This side wall of a tracked robot holds one track's running gear. Coordinates are (y rear, z up) in mm from the floor under the deck's middle; the outer face is at x −75.

- Deck underside z 98; M3 deck screws at x −67.5, y ±32.5, ±62.5; deck holes within y ±23 stay open, and so do its 3.6 mm bracket holes at x −63, y ±40, ±56
- Gearmotor: 7 mm boss at (−8, 80), M3 at y ±8.5 from it
- M4 arm pivots with 12 mm washers: (−49.3, 42.2), (5.3, 42.2), (35.3, 42.2), (80.3, 65.4)
- It stops the arms' pins, angles from +y towards +z: 3 mm pins at radius 18, sweeping 123–97°, 123–97° and 57–83°; a 6 mm pin at radius 25, 320–334°
- M3 spring screws, up to 46 N: (−86.7, 57.3), (−31.5, 57.3), (71.7, 50.1), (100, 86.5)
- M4 idler screw, z 52.5, adjustable y −121 to −111
- M3 tray screws: (24, 48.5), (54, 48.5)
- Lower edge above z 30, and clear of the wheel axle screws' 7 mm heads, which swing in the plate's plane at radius 25 about the three low pivots: 228–202°, 228–202° and 312–338°
- 1,000 yearly

Nearly everything here is a hole in one plane, so the plate is laser cut from 2 mm 5052 and folded once along the top.

Two tabs, each 51 mm long and reaching 17 mm inward, lie under the deck. Their 4.2 mm holes take self-clinching nuts. These holes end 1.4 mm from the bend, where folding would pull them oval, so they are left out of the laser cutting and drilled after the fold. The 46 mm gap between them keeps the deck's middle holes open.

The arm stops cost nothing extra: each pin runs in a curved slot whose ends halt it. The slots are 1 mm wider than their pins, 4 and 7 mm, so a pin doesn't rub on the sides if its pivot is clamped slightly off centre.

The spring screws go into M3 threads tapped in the sheet. The idler has a straight 4.3 mm slot with 10 mm of adjustment.

The lower edge dips to about z 34 near the three low pivots, to give their washers metal to bear on, and rises beside them to clear the axle screws' heads by over 1 mm.

The part in CadQuery (millimetres):

```python
"""Left plate."""

import math
import cadquery as cq

SIDES = (1, -1)  # right, left


def polar(centre, radius, angle):
    return centre[0] + radius * math.cos(math.radians(angle)), centre[1] + radius * math.sin(math.radians(angle))


SHEET = 2
BEND_R = 2
M3_CLEAR, M4_CLEAR = 3.4, 4.3
CLINCH_SHANK = (4.2, 0.9)
DECK_W = 150
DECK_Z = 100
DECK_SCREW_X, DECK_SCREW_Y = 67.5, (-62.5, -32.5, 32.5, 62.5)
BRACKET_D, BRACKET_Y, BRACKET_HOLES = 3.6, 48, ((44, 15), (49, 8), (63, 8))  # four like groups of six holes
BRACKETS = [(x, way * BRACKET_Y + end * y) for x, y in BRACKET_HOLES for way in SIDES for end in SIDES]
BARREL_R = 1.8
TREAD_H = 3.3
WHEEL_D = 37
SPROCKET = (-8, 80)
PLATE_X = DECK_W / 2  # outer face of the side plates
ARM_L, LEVER_L, LEVER_ANGLE, LEVER_SCREW = 25, 18, -105, 3
ARM_ANGLE, ARM_SWING = 228, 26
WRAP_R = WHEEL_D / 2 + BARREL_R
ROAD = [(y, WRAP_R + TREAD_H) for y in (-66, -11.4, 52)]
REAR, REAR_ANGLE = (100, 50), 322
RECOIL_RANGE = (-2, 12)  # the motor's pull frees 1.2 mm of track at most; outward it takes up 6 mm, three times what the rated load lets out
AXLES = [*ROAD, REAR]
HANDS = (-1, -1, 1, 1)  # the first two arms lead and the others trail, so that the load stays over the wheels' middle
ARM_ANGLES = [ARM_ANGLE, ARM_ANGLE, 180 - ARM_ANGLE, REAR_ANGLE]
SWINGS = [(0, ARM_SWING)] * 3 + [RECOIL_RANGE]
PIVOTS = [polar(axle, -ARM_L, angle) for axle, angle in zip(AXLES, ARM_ANGLES)]
LEVER_SIZES = [(LEVER_L, angle - hand * LEVER_ANGLE) for angle, hand in zip(ARM_ANGLES[:3], HANDS)] + [(ARM_L, REAR_ANGLE)]  # the rear spring pulls at the axle
LEVERS = [polar(pivot, *size) for pivot, size in zip(PIVOTS, LEVER_SIZES)]
RECOIL_SPACER = (4.2, 6, 12)  # bore, outside, length: it carries the spring's eye and is the arm's stop
LEVER_PINS = [LEVER_SCREW] * 3 + [RECOIL_SPACER[1]]
SPRING_SPANS, SPRING_ANGLES = (27.6, 27, 27.6, 36.5), (180, 180, -15, 90)
ANCHORS = [polar(lever, span, angle) for lever, span, angle in zip(LEVERS, SPRING_SPANS, SPRING_ANGLES)]
STOP_PLAY = 1  # across each stop slot: the pin runs clear of its sides wherever the pivot's screw is clamped in its hole
IDLER_Z, IDLER_SLOT = 52.5, (-116, 10)
TAB_Y, TAB_L, TAB_W, TAB_CORNER = 48.5, 51, 17, 3
TAB_HOLES = [(x, y) for x, y in BRACKETS if x > PLATE_X - TAB_W]  # under the deck's outer bracket holes
PLATE_TOP = DECK_Z - 2 * SHEET - BEND_R  # where the tabs' bend starts
RELIEF = 2
NOSE_R, NOSE_Y = 11, -118
TAIL_Y, TAIL_Z = 111, 40
LOBE_Z, ARCH_Z, LOBE_R = 33, 42, 10
PLATE_SLOT = (-70, 75, 30, 4, 38)  # y, z, length, width, angle
BOSS_D = 7
MOTOR_SCREWS = 17
EAR_SCREWS = (24, 54)
EAR_SCREW_Z = 48.5


def cut_arc_slot(body, centre, radius, start, end, width):
    """Cut a round-ended slot along an arc that runs from the angle start up to end."""
    inner, outer, middle = radius - width / 2, radius + width / 2, (start + end) / 2
    return (
        body.moveTo(*polar(centre, outer, start))
        .threePointArc(polar(centre, outer, middle), polar(centre, outer, end))
        .threePointArc(polar(polar(centre, radius, end), width / 2, end + 90), polar(centre, inner, end))
        .threePointArc(polar(centre, inner, middle), polar(centre, inner, start))
        .threePointArc(polar(polar(centre, radius, start), width / 2, start - 90), polar(centre, outer, start))
        .close()
        .cutBlind(SHEET)
    )


def make_web():
    """A side plate below its tabs, in y and z."""
    edge, gap = TAB_Y + TAB_L / 2, TAB_Y - TAB_L / 2
    nose, shoulder, (first, second, third, _) = (NOSE_Y, IDLER_Z), PLATE_TOP - RELIEF, [y for y, z in PIVOTS]
    lower = [(third + 20, TAIL_Z), (third + 4, LOBE_Z), (second + 15, ARCH_Z), (second - 4, LOBE_Z), (first + 15, ARCH_Z), (first - 4, LOBE_Z), (NOSE_Y + 26, ARCH_Z + 2)]
    corners = [(TAIL_Y, shoulder), (TAIL_Y, TAIL_Z), *lower]
    top = [
        (-edge, shoulder), (-edge, PLATE_TOP), (-gap, PLATE_TOP), (-gap, shoulder),  # the edge between the tabs
        (gap, shoulder), (gap, PLATE_TOP), (edge, PLATE_TOP), (edge, shoulder),
    ]
    web = (
        cq.Workplane("YZ", origin=(PLATE_X - SHEET, 0, 0))
        .polyline([polar(nose, NOSE_R, 125), *top, *corners, polar(nose, NOSE_R, 277)])
        .threePointArc(polar(nose, NOSE_R, 180), polar(nose, NOSE_R, 125))
        .close()
        .extrude(SHEET)
        .edges("|X")
        .filter(lambda e: any(math.dist((e.Center().y, e.Center().z), corner) < 0.01 for corner in corners))
        .fillet(LOBE_R)
    )
    web = web.pushPoints([(IDLER_SLOT[0], IDLER_Z)]).slot2D(IDLER_SLOT[1] + M4_CLEAR, M4_CLEAR).cutBlind(SHEET)
    web = web.pushPoints([PLATE_SLOT[:2]]).slot2D(*PLATE_SLOT[2:]).cutBlind(SHEET)
    web = web.pushPoints(PIVOTS).circle(M4_CLEAR / 2).cutBlind(SHEET)
    for pivot, (reach, angle), hand, (low, high), d in zip(PIVOTS, LEVER_SIZES, HANDS, SWINGS, LEVER_PINS):  # the lever's pin stops at both ends of this slot
        spare = math.degrees(STOP_PLAY / 2 / reach)
        start, end = sorted((angle + hand * (low + spare), angle + hand * (high - spare)))
        web = cut_arc_slot(web, pivot, reach, start, end, d + STOP_PLAY)
    screws = [(SPROCKET[0] + side * MOTOR_SCREWS / 2, SPROCKET[1]) for side in SIDES] + [(y, EAR_SCREW_Z) for y in EAR_SCREWS]
    return (
        web.pushPoints([SPROCKET]).circle(BOSS_D / 2 + 0.15).cutBlind(SHEET)
        .pushPoints(screws).circle(M3_CLEAR / 2).cutBlind(SHEET)
        .pushPoints(ANCHORS).circle(1.5).cutBlind(SHEET)  # M3 for the springs' screws
    )


def make_tabs():
    """Both tabs of a side plate, from the end of the bend."""
    length = TAB_W - SHEET - BEND_R
    return (
        cq.Workplane("XY", origin=(0, 0, DECK_Z - 2 * SHEET))
        .pushPoints([(PLATE_X - TAB_W + length / 2, way * TAB_Y) for way in SIDES])
        .rect(length, TAB_L)
        .extrude(SHEET)
        .edges("|Z and <X")
        .fillet(TAB_CORNER)
        .pushPoints(TAB_HOLES).circle(BRACKET_D / 2).cutBlind(SHEET)
        .pushPoints([(DECK_SCREW_X, y) for y in DECK_SCREW_Y]).circle(CLINCH_SHANK[0] / 2).cutBlind(SHEET)
    )


def make_right_plate():
    root = PLATE_X - SHEET - BEND_R
    bends = (
        cq.Workplane("XY", origin=(root, 0, PLATE_TOP))
        .pushPoints([(BEND_R + SHEET / 2, way * TAB_Y) for way in SIDES])
        .rect(SHEET, TAB_L)
        .revolve(90, (0, 0, 0), (0, -1, 0))
    )
    return make_web().union(bends).union(make_tabs())


right = make_right_plate()

result = right.mirror("YZ")
```
